A drone's electronics sit above a round opening in its moulded floor, closed from below by a flat metal cover. Design the seal between the two.

- Opening: 140.4 mm across. Cover: 2 mm aluminium, 164 mm across, on the same centre.
- Six M3 screws on a 76 mm radius, 60° apart, hold the cover.
- Round each screw the floor has a pad, 6.6 mm across and 0.8 mm high. The cover is tightened on these pads, so the gap at the screws is always 0.8 mm.
- Rain and washing spray from below, sunlight, -15 to 50 °C.
- The cover comes off for repairs and goes back on the same seal.
- 500 a year.

The pads fix the gap at 0.8 mm at the screws, so there the seal's thickness alone sets its squeeze. A 1.5 mm sheet is pressed by 0.7 mm, or 47%, however hard the screws are turned.

Between the screws a ring of solid rubber would not seal. A 1 mm sheet of solid EPDM of 60 Shore A (about 3.6 MPa) takes at least 0.7 MPa to press to 0.8 mm, or by 20%, which is 8.4 N on each millimetre of a ring 12 mm wide. The screws are 80 mm apart, and a 12 mm strip of the 2 mm cover, clamped at both ends, would bow by 8.4 × 80⁴ / (384 × 70,000 × 8) = 1.6 mm under that. As 0.2 mm is enough to free the rubber, it would push the cover away and be hardly pressed midway. The sheet is therefore soft closed-cell EPDM sponge, 1.5 mm thick. At about 0.1 MPa this bows the cover by only 0.2 mm, so midway it is still pressed from 1.5 to 1.0 mm, or by about 30%. Sponge takes more lasting set than solid rubber, but even if half of that squeeze stays in it, it is 1.25 mm thick when the cover goes back, and still fills the 1.0 mm gap.

EPDM stands weather and water and stays elastic at -15 °C. The ring is laser-cut from sheet, because 500 a year do not need a die.

It fills the whole land, from 140 mm inside to 164 mm outside, 12 mm wide. The six holes are 7 mm across, which leaves 0.2 mm round each pad, so no rubber is trapped on top of one and the cover still seats. The screw circle runs along the middle of the land, so 2.5 mm of rubber remains on either side of every hole.

The part in OpenSCAD (millimetres):

```openscad
// Floor gasket.

$fn = 360;

ARM_ANGLES = [60, 120, 180, 240, 300, 0];  // the drone's six arms; the screws lie midway between them
WELL_R = 70;
WELL_SCREW_R = 76;
FLOOR_COVER_R = 82;
GASKET_STOP_D = 6.6;  // the screws are tightened on these pads, which set the gaskets' squeeze
GASKET_T = 1.5;  // soft closed-cell EPDM sponge, as solid rubber would bow the cover between the screws

module well_holes() {
    for (a = ARM_ANGLES)
        rotate(a + 30)
            translate([WELL_SCREW_R, 0])
                circle(GASKET_STOP_D / 2 + 0.2, $fn = 96);
}

linear_extrude(GASKET_T)
    difference() {
        circle(FLOOR_COVER_R);
        circle(WELL_R);
        well_holes();
    }
```
